A mower's caster has a bent stainless rod, 7.94 mm across, that serves as both swivel pin and wheel axle, and at each of the two places a ball bearing (8 x 22 x 7 mm, inner ring 12.5 mm across) needs a shoulder to rest against. The shoulder carries up to 118 N along the rod. At the swivel a coil spring, 11 mm inside and 12.4 mm outside, also sits round it; the spring is 5.5 mm long when the shoulder touches the bearing, presses on the bearing's inner ring with 3.5 N, and needs a seat at its other end. Rain and wet grass reach both places. Two casters a mower make 40,000 shoulders a year.

The rod is bright bar of one diameter, so the shoulder has to be added. Turning it down from thicker bar would waste material and leave a thick rod to bend. A small turned ring of the same stainless steel can be welded on.

The barrel is 10.6 mm across, which leaves the spring 0.2 mm all round. Its end touches only the bearing's inner ring, well inside 12.5 mm, so the seal runs free. After the 0.3 mm chamfers the contact area is 20 mm², and 118 N gives 6 MPa.

A flange, 13.5 mm across and 1 mm thick, seats the spring. The whole collar is 6.5 mm long: the spring's 5.5 mm plus the flange. The weld goes behind the flange, where neither spatter nor distortion reaches the bearing's face.

The 8 mm bore slides over the rod with 0.06 mm of play. The wheel end doesn't need the flange, but one part for both places saves a second set-up and can't be mixed up.

The model, in CadQuery:

```python
"""Caster collar. Welded on the stem behind its flange, as a shoulder for a bearing."""

import cadquery as cq

COLLAR_D = 10.6
COLLAR_BORE = 8
COLLAR_H = 6.5
COLLAR_CHAMFER = 0.3
COLLAR_FLANGE_D = 13.5
COLLAR_FLANGE_T = 1

flange = cq.Workplane("XY").circle(COLLAR_FLANGE_D / 2).extrude(COLLAR_FLANGE_T)

collar = (
    cq.Workplane("XY")
    .circle(COLLAR_D / 2)
    .extrude(COLLAR_H)
    .union(flange)
    .faces(">Z")
    .workplane()
    .hole(COLLAR_BORE)
    .faces("<Z or >Z")
    .edges()
    .chamfer(COLLAR_CHAMFER)
)

result = collar
```
